Inside a robot's base, a cable loom runs level before it turns up into the arm. It must be tied down there, on something that comes out together with a cover plate.

Datum: the cover plate's inner face, at the centre of its opening.

- The plate has four M5 clearance holes, at (−30, 40), (30, 20), (−20, −32) and (20, −32), across and up. Screws enter from outside.
- The loom runs parallel to the plate, its middle 136 mm inwards. It is about 32 thick, and its underside lies 46 below the datum.
- Two cable ties must hold it, near 8 and 26 across.
- Everything passes an opening 80 wide and 110 high, its corners rounded to a radius of 12.
- Load: a fitter's pull of 50 N on the loom.
- Dry inside, though damp air gets in. 300 a year.

A single bend does the whole job: one leg lies against the cover plate and the other is a shelf under the loom. It is laser-cut from 5 mm mild steel, bent once and zinc-plated against damp air.

The upright leg is 72 wide and 102 high, for the 80 × 110 opening, but the bend and the shelf are only 64 wide. At 72 the shelf's lower edges, 36 across and 52 below the datum, would lie √(8² + 9²) = 12.04 mm from the centres of the opening's 12 mm corners, and so foul them by 0.04 mm. At 64 there is 12 − √(4² + 9²) = 2 mm to spare, and still 3 mm of steel beside the outer tie holes. The leg steps in 2 mm above the bend, which so has an even width. The shelf's top is 47 below the datum, just under the loom, and it reaches 165 inwards, past the loom's far side.

Pairs of 6 mm holes at 113 and 157 inwards stand on either side of the loom, so each tie goes down one hole and up the other. At 50 N the bend sees 50 × 136 / (64 × 5² / 6) = 26 MPa.

The thickness also gives the M5 screws 5 mm of thread in the bracket itself, so no nuts have to be held inside.

The part in build123d (millimetres):

```python
"""Loom bracket. The origin is the brief's datum; x runs to the right as seen from outside, y up and z outwards."""

import math
from build123d import *

BRACKET_THICK = 5


def grid_of(xs, ys):
    return [(x, y) for x in xs for y in ys]


def top(z, x=0, y=0):
    return Plane((x, y, z), (1, 0, 0), (0, 0, 1))


def near(y, x=0, z=0):
    return Plane((x, y, z), (1, 0, 0), (0, -1, 0))


def rear(x, y=0, z=0):
    return Plane((x, y, z), (0, 1, 0), (1, 0, 0))


LOOM_SPOTS = [(-30, 40), (30, 20), (-20, -32), (20, -32)]
LOOM_BRACKET_WIDTH, LOOM_BRACKET, TIE_HOLES = 64, [(-52, -165), (-52, 0), (50, 0)], grid_of((8, 26), (-113, -157))
LOOM_BRACKET_LEG = [(-36, -40), (36, -40), (36, 50), (-36, 50)]  # wider than bend and shelf, which pass the opening's round corners


def outline(corners):
    """A sketch on XY from its corners."""
    points = [Vector(c[0], c[1]) for c in corners]
    runs = []
    for k, (p, corner) in enumerate(zip(points, corners)):
        radius = corner[2] if len(corner) > 2 else 0
        u, v = (points[k - 1] - p).normalized(), (points[(k + 1) % len(points)] - p).normalized()
        half = math.radians(u.get_angle(v)) / 2
        reach = radius / math.tan(half) if radius > 0 else -radius
        crown = p + (u + v).normalized() * (radius / math.sin(half) - radius) if radius > 0 else None
        runs.append((p + u * reach, crown, p + v * reach))
    edges = []
    for (a, crown, b), (following, _, _) in zip(runs, runs[1:] + runs[:1]):
        if (b - a).length > 1e-6:
            edges.append(Edge.make_three_point_arc(a, crown, b) if crown else Edge.make_line(a, b))
        if (following - b).length > 1e-6:
            edges.append(Edge.make_line(b, following))
    face = Face(Wire(edges))
    return face if face.normal_at().Z > 0 else -face


def disc(diameter, x=0, y=0):
    return Face(Wire.make_circle(diameter / 2, top(0, x, y)))


def prism(face, sketch, start, end):
    return Solid.extrude(face.offset(start) * (outline(sketch) if isinstance(sketch, list) else sketch), face.z_dir * (end - start))


def rods(face, spots, diameter, start, end):
    return [prism(face, disc(diameter, *spot), start, end) for spot in spots]


def cut(*tools):
    add(list(tools), mode=Mode.SUBTRACT)


def drill(face, spots, diameter, start, end):
    cut(*rods(face, spots, diameter, start, end))


def fold(path, start, end, thickness=BRACKET_THICK):
    """A strip along x whose one face follows the path (y, z); the other face lies one thickness to its left."""
    points = [Vector(p) for p in path]
    ways = [(b - a).normalized() for a, b in zip(points, points[1:])]
    right, left = [], []
    for p, u, v in zip(points, ways[:1] + ways, ways + ways[-1:]):
        m, n = Vector(-u.Y, u.X), Vector(-v.Y, v.X)
        q, swing = p + (m + n) * (thickness / (1 + m.dot(n))), u.cross(v).Z
        bent = abs(swing) > 1e-6
        right.append((p.X, p.Y, bent * thickness * (1 + (swing > 0))))
        left.append((q.X, q.Y, bent * thickness * (1 + (swing < 0))))
    extrude(rear(start) * outline(right + left[::-1]), end - start, dir=(1, 0, 0))


with BuildPart() as bracket:
    fold(LOOM_BRACKET[::-1], -LOOM_BRACKET_WIDTH / 2, LOOM_BRACKET_WIDTH / 2)
    extrude(outline(LOOM_BRACKET_LEG), -BRACKET_THICK)
    drill(Plane.XY, LOOM_SPOTS, 5, -BRACKET_THICK, 0)
    drill(near(LOOM_BRACKET[0][0]), TIE_HOLES, 6, -BRACKET_THICK, 0)

result = bracket.part
```
